Needed: the piece that joins a servo motor to the reducer of a robot's shoulder. 300 a year.

Distances count from the motor's mounting face, angles about the common axis.

- Motor: 3 kg, 7.2 N·m peak, pilot 70 mm, four M6 screws on a 90 mm circle at 0, 90, 180 and 270 degrees.
- Reducer: its flange, 159 mm across, has its rear face 25 mm behind the datum. A 134 mm spigot stands 12 mm out of that face toward the motor. Sixteen M6 screws on a 147 mm circle, the first at 11.25 degrees, must clamp the flange to the turret from the motor's side.
- The reducer's grease must not reach the motor's purged room. New grease arrives from outside through an M8x1 stud, radially at 67.5 degrees and 7 mm behind the datum.
- The surrounding room is 175 mm across.

Everything here is round and concentric, so I turn it from 6061 billet in the reducer flange's own diameter, 159 mm, and 25 mm long. Drilling and tapping follow.

From the reducer's side a 134 mm bore goes 13 mm deep. It centres on the spigot and leaves 1 mm at its end, so the flange faces meet first. That leaves a 12 mm wall toward the motor, with the 70 mm pilot bore through it and four M6 threads over its full thickness. These open into the grease, so their screws go in with threadlocker, which seals them.

The sixteen long screws pass right through the rim and clamp adapter and reducer together, so the adapter needs no screws of its own. Chamfers at both bores' mouths, 2.1 and 1.4 mm, hold O-rings that keep the grease in.

The grease way is 7 mm across and runs in from the M8x1 thread to the pilot bore. At 67.5 degrees it passes midway between two clamping screws. Its thread opens into the purged room around the rim, so the stud goes in with threadlocker too.

The model, in CadQuery:

```python
"""Motor adapter."""

from math import cos, radians, sin
import cadquery as cq

LEAD_IN = 0.5
L_OUTPUT_Y = 44
L_MOTOR_Y = 122

# the large servo motor
SERVO_PILOT, SERVO_CIRCLE = 70, 90
MOTOR_SCREW_D = 6
L_MOTOR_RING_WIDTH = 1.4

# the reducer unit
UNIT_CASE, UNIT_FLANGE, UNIT_FLANGE_TOP = 134, 159, 53
CASE_SCREW_CIRCLE, CASE_SCREW_CLEARANCE = 147, 6.6
ADAPTER_RING_WIDTH = 2.1

# A way drilled toward the axis, from its plug to the motor's pilot
GREASE_ANGLE, GREASE_Z = 67.5, -7
GREASE_OUTER, GREASE_INNER = UNIT_FLANGE / 2, SERVO_PILOT / 2 - 1
PLUG_D, PLUG_DEPTH, WAY_D = 8, 10, 7

ADAPTER_H, ADAPTER_WALL = L_MOTOR_Y - L_OUTPUT_Y - UNIT_FLANGE_TOP, 12

outer_r, pilot_r, case_r = UNIT_FLANGE / 2, SERVO_PILOT / 2, UNIT_CASE / 2

section = [
    (case_r + ADAPTER_RING_WIDTH, -ADAPTER_H),
    (outer_r - LEAD_IN, -ADAPTER_H),
    (outer_r, -ADAPTER_H + LEAD_IN),
    (outer_r, -LEAD_IN),
    (outer_r - LEAD_IN, 0),
    (pilot_r + L_MOTOR_RING_WIDTH, 0),
    (pilot_r, -L_MOTOR_RING_WIDTH),
    (pilot_r, -ADAPTER_WALL),
    (case_r, -ADAPTER_WALL),
    (case_r, ADAPTER_RING_WIDTH - ADAPTER_H),
]

adapter = (
    cq.Workplane("XZ")
    .polyline(section)
    .close()
    .revolve(360, (0, 0), (0, 1))
    .copyWorkplane(cq.Workplane("XY"))
    .polarArray(CASE_SCREW_CIRCLE / 2, 11.25, 360, 16)
    .hole(CASE_SCREW_CLEARANCE)
    .copyWorkplane(cq.Workplane("XY"))
    .polarArray(SERVO_CIRCLE / 2, 0, 360, 4)
    .hole(MOTOR_SCREW_D)
)

grease_plane = cq.Plane(
    origin=(0, 0, GREASE_Z),
    xDir=(0, 0, 1),
    normal=(cos(radians(GREASE_ANGLE)), sin(radians(GREASE_ANGLE)), 0),
)
way = (
    cq.Workplane(grease_plane)
    .workplane(offset=GREASE_INNER)
    .circle(WAY_D / 2)
    .extrude(GREASE_OUTER - GREASE_INNER)
)
plug = (
    cq.Workplane(grease_plane)
    .workplane(offset=GREASE_OUTER - PLUG_DEPTH)
    .circle(PLUG_D / 2)
    .extrude(PLUG_DEPTH + 1)
)

result = adapter.cut(way.union(plug))
```
